Please design the forearm tube of a robot arm, between the elbow piece and the first wrist joint. The elbow piece's port face is z = 0; the wrist joint's port face is at z = 380 mm, coaxial and facing it.

Both ports are Ø88 outside with a Ø76 bore. The elbow's bore is 22 mm deep, the wrist's 10 mm. Each has twelve radial M4 × 8 screws, 4.6 mm behind the face, the first at 15°, with heads seated at radius 40 mm. Each also has an open slot for a Ø4 dowel at 0°, and a floor for a 1.5 mm O-ring.

Bending is up to 204 Nm at the elbow and 70 Nm at the wrist. Count on about 290 N of friction at each tightened screw. Wires with a 14 × 8 mm plug pass inside. This seam needn't open for service at the elbow; at the wrist it must. Coolant splashes; 1,000 a year.

The elbow end decides this part. Under 204 Nm the worst of twelve screws sees 4 × 204 / (3 × 12 × 0.038) = 596 N, twice what friction holds. I therefore use the whole depth of that port for a 21.9 mm spigot, and bond it as well as screwing it. At the wrist, 70 Nm gives 205 N a screw, so a 9.9 mm spigot with screws alone is enough and still opens.

Between the ends the tube narrows from Ø88 to Ø74, with a 4.5 mm wall. That waist has 16,100 mm³ of section modulus, so 204 Nm would put 13 MPa on it.

The inside is Ø65 at the waist but Ø60 at the mouths, where the spigot walls are 8 mm thick for the threads. A steel core couldn't be drawn out, so it is an A356 gravity die casting on a sand core, with the ends milled. Both spigots have 0.08 mm of play and a rebate for the O-ring.

The O-rings alone don't keep coolant out: the 24 screw holes run right through the 8 mm spigot walls ahead of them, and along plain threads coolant would creep to the wires. I therefore use M4 × 8 screws with an all-round locking and sealing patch on the 6 mm of thread that engages, and new ones go in whenever the wrist's seam has been opened.

The part in CadQuery (millimetres):

```python
"""Forearm link."""

import cadquery as cq

FOREARM = 518
SPIGOT_LEAD = 0.4
PRESS = 0.02
DOWEL_SEAT = 4.5
RIM_LIP = 0.8
SEAM_REBATE = (2, 1.15)

# The small joint size
R = 44
PORT = 68
BAND_WIDTH = 7.6
SPIGOT = 76
LINK_SLIP = 0.08
DEPTH = 10
RIM_SCREW = 4
RIM_SCREWS = 12
SEAM_DOWEL = 4
RIM_SCREW_AT = RIM_LIP + BAND_WIDTH / 2

ROOT_DEPTH = 22
ELBOW_PORT = 70
FORE_LINK = FOREARM - ELBOW_PORT - PORT
FORE_RADII = (R, 37, R)
LINK_WALL, SPIGOT_WALL, SPIGOT_SHORT = 4.5, 8, 0.1  # a link bears on its shoulder


def spigot_corners(depth):
    """A spigot's end and the rebate for its O-ring, from the tip to the shoulder: (radius, height beyond the shoulder)."""
    r, ring = (SPIGOT - LINK_SLIP) / 2, SPIGOT / 2 - SEAM_REBATE[0]
    tip, floor = depth - SPIGOT_SHORT, depth - SEAM_REBATE[1]
    return [
        (SPIGOT / 2 - SPIGOT_WALL, tip),
        (ring, tip),
        (ring, floor),
        (r - SPIGOT_LEAD, floor),
        (r, floor - SPIGOT_LEAD),
        (r, 0),
    ]


def link_side(length, radii, wall=0):
    """A link's waist, from its far end back: an arc through three radii."""
    rows = [cq.Vector(r - wall, length * k / 2, 0) for k, r in enumerate(radii)][::-1]
    return cq.Edge.makeThreePointArc(*rows)


def make_link(length, radii, first, second):
    """A link between spigots of the two depths."""
    root = [(r, -h) for r, h in spigot_corners(first)]
    far = [(r, length + h) for r, h in spigot_corners(second)][::-1]

    # The cored inside: an even wall that thickens toward each spigot
    wall = link_side(length, radii, LINK_WALL)
    wall_top, wall_mid, wall_foot = (wall.positionAt(t).toTuple()[:2] for t in (0.08, 0.5, 0.92))
    bore = SPIGOT / 2 - SPIGOT_WALL

    link = (
        cq.Workplane("XZ")
        .polyline(root + [(radii[0], 0)])
        .threePointArc((radii[1], length / 2), (radii[2], length))
        .polyline(far + [(bore, length - 4), wall_top], includeCurrent=True)
        .threePointArc(wall_mid, wall_foot)
        .lineTo(bore, 4)
        .close()
        .revolve(360, (0, 0, 0), (0, 1, 0))
    )

    for z in (-RIM_SCREW_AT, length + RIM_SCREW_AT):
        # Right through the wall: a sealing patch on the screws keeps coolant out
        screw = (
            cq.Workplane("YZ", origin=(SPIGOT / 2, 0, z))
            .circle(RIM_SCREW / 2)
            .extrude(-(SPIGOT_WALL + 0.5))
        )
        for k in range(RIM_SCREWS):
            link = link.cut(screw.rotate((0, 0, 0), (0, 0, 1), (k + 0.5) * 360 / RIM_SCREWS))

        # The dowel's hole, reamed
        dowel = (
            cq.Workplane("YZ", origin=(SPIGOT / 2 - DOWEL_SEAT, 0, z))
            .circle((SEAM_DOWEL - PRESS) / 2)
            .extrude(DOWEL_SEAT + 1)
        )
        link = link.cut(dowel)
    return link


result = make_link(FORE_LINK, FORE_RADII, ROOT_DEPTH, DEPTH)
```
